Please design the trim panel for the inner side of a robot's left thigh. It dresses the painted casting round two clamp screws, which must stay reachable with the panel in place.

Datum: hip yaw axis at the top of the thigh, x forward, y left, z up. The panel lies on the side that faces −y.

- **Thigh surface**, by z: x range, depth toward −y:
  - −40: −46.5 to 44, 43
  - −70: −48.5 to 36, 38.5
  - −100: −53 to 25, 34
  - −130: −62 to 11, 31
  - −155: −80 to −3, 30.5
- Edges of these sections are well rounded.
- **Clamp screws** along y at (x, z) = (−2, −62) and (−17, −122), in wells 8.3 mm wide at the skin.
- **Keep clear:** screws at z −19, and the knee's round boss, radius 45 about (−78, −177).

The legs pass close, so keep it thin. Silver. 2,000 a year.

Nothing loads this panel, so it can be thin: 1.2 mm of PC-ABS, moulded and painted silver. Its inner face copies the thigh's surface, so it lies down everywhere and can be bonded without screws of its own.

The outline is a five-sided shield from z −48 to about z −147, with corners of 9 mm radius. It leans back as the thigh does. The top edge leaves the upper screws free, and the lower corner stays about 10 mm off the knee's boss.

Two holes let a driver reach the clamp screws. They are 9 to 10 mm wide where they meet the skin, against wells of 8.3, so a small error in placing the panel does not cover a well. These screws hold the thigh together and not the panel, which can stay on when they are tightened.

Outline and holes both widen toward −y by 1.5° a side, and the mould opens that way.

The model, in CadQuery:

```python
"""Left thigh cover."""

import math
import cadquery as cq

DRAFT = 1.5
SLOPE = math.tan(math.radians(DRAFT))
SEAM = 0.1  # each half stops this short of the middle, so that the screws squeeze what lies between them


def gaps(rows):
    return [math.hypot(b[0] - a[0], max(abs(v - u) for u, v in zip(a[1:4], b[1:4]))) for a, b in zip(rows, rows[1:])]


def between(rows, keys, key):
    k = min(max(sum(v <= key for v in keys), 1), len(rows) - 1)
    t = min(max((key - keys[k - 1]) / (keys[k] - keys[k - 1]), 0), 1)
    return [u + (v - u) * t for u, v in zip(rows[k - 1], rows[k])]


def faired(rows, crease):
    """Close rows on curves that pass through the given ones and never overshoot them."""
    steps = gaps(rows)
    rates = [[(v - u) / h for u, v in zip(a, b)] for a, b, h in zip(rows, rows[1:], steps)]
    slopes = [rates[0], *([2 * p * q / (p + q) if p * q > 0 else 0 for p, q in zip(a, b)] for a, b in zip(rates, rates[1:])), rates[-1]]
    out = []
    for k, h in enumerate(steps):
        leave, arrive = (rates[k] if rows[i][0] == crease else slopes[i] for i in (k, k + 1))
        for t in (i / math.ceil(2 * h) for i in range(math.ceil(2 * h))):
            out.append([(1 + 2 * t) * (1 - t) ** 2 * a + t * (1 - t) ** 2 * h * p + t * t * (3 - 2 * t) * b + t * t * (t - 1) * h * q
                        for a, b, p, q in zip(rows[k], rows[k + 1], leave, arrive)])
    return out + [list(rows[-1])]


def outset(rows, wall):
    """The faired rows, moved out by wall."""
    places = [r[0] for r in rows]
    ball = [(wall * math.sin(t), wall * math.cos(t)) for t in (math.radians(a) for a in range(-80, 81, 8))]
    first, last = places[0] - wall, places[-1] + wall
    out = []
    for s in [first, *(s for s in places if first + 0.01 < s < last - 0.01), last]:
        near = [(between(rows, places, s + ds), dn) for ds, dn in ball]
        out.append([s, min(r[1] - dn for r, dn in near), max(r[2] + dn for r, dn in near), max(r[3] + dn for r, dn in near), between(rows, places, s)[4]])
    return out


def lofted(rows, crease):
    """The front of a form, up to its crease, as a smooth solid. Its sides and square ends lean in by the draft."""
    run, places = [0], [r[0] for r in rows]
    for gap in gaps(rows):
        run.append(run[-1] + gap)
    middle, half = (places[0] + places[-1]) / 2, (places[-1] - places[0]) / 2

    def section(s, a0, a1, depth, n):
        full, centre, wide = min((0.5 ** (1 / n) - 0.5) / 0.375, 0.995), (a0 + a1) / 2, (a1 - a0) / 2
        top = wide - min(SLOPE * depth, 0.3 * wide)
        knee = wide + (top - wide) * full
        net = [(wide, SEAM), (knee, full * depth), (full * top, depth), (-full * top, depth), (-knee, full * depth), (-wide, SEAM)]
        poles = [cq.Vector(centre + a, -h, s - SLOPE * h * (s - middle) / half) for a, h in net]
        crown = cq.Edge.makeSpline(
            [poles[0], (poles[2] + poles[3]) * 0.5, poles[5]],
            tangents=[(poles[1] - poles[0]) * 6, (poles[3] - poles[2]) * 3, (poles[5] - poles[4]) * 6],
            parameters=[0, 0.5, 1],
            scale=False,
        )
        return cq.Wire.assembleEdges([crown, cq.Edge.makeLine(poles[-1], poles[0])])

    end = between([[v] for v in run], places, crease)[0]
    count = min(max(round(end / 7), 6), 36)
    return cq.Workplane(obj=cq.Solid.makeLoft([section(*between(rows, run, end * k / count)) for k in range(count + 1)]))


# place along z, least x, greatest x, depth, squareness
THIGH_FORM = ((-210, -90, -53, 30, 4.5), (-185, -92, -26, 30.3, 4.5), (-155, -80, -3, 30.5, 4.2), (-130, -62, 11, 31, 3.9), (-100, -53, 25, 34, 3.4),
              (-70, -48.5, 36, 38.5, 3.1), (-40, -46.5, 44, 43, 2.9), (-11, -45.8, 49.2, 46.8, 2.8), (0, -44.5, 47.8, 45.5, 2.75))
THIGH_CREASE = -11
THIGH_COVER_SCREWS = [(-2, -62), (-17, -122)]

# what lies between two skins, inside an outline
rows = faired(THIGH_FORM, THIGH_CREASE)
inner = lofted(rows, THIGH_CREASE)
outer = lofted(outset(rows, 1.2), THIGH_CREASE)

profile = (
    cq.Sketch()
    .polygon([(13, -48), (-12, -48), (-44, -124), (-30, -150), (-9, -140), (13, -48)])
    .vertices()
    .fillet(9)
)
outline = cq.Workplane("XZ", origin=(0, -20, 0)).placeSketch(profile).extrude(35, taper=-DRAFT)
holes = (
    cq.Workplane("XZ", origin=(0, -20, 0))
    .pushPoints(THIGH_COVER_SCREWS)
    .circle(8.6 / 2)
    .extrude(35, taper=-DRAFT)
)

result = outline.intersect(outer, clean=False).cut(inner, clean=False).cut(holes, clean=False)
```
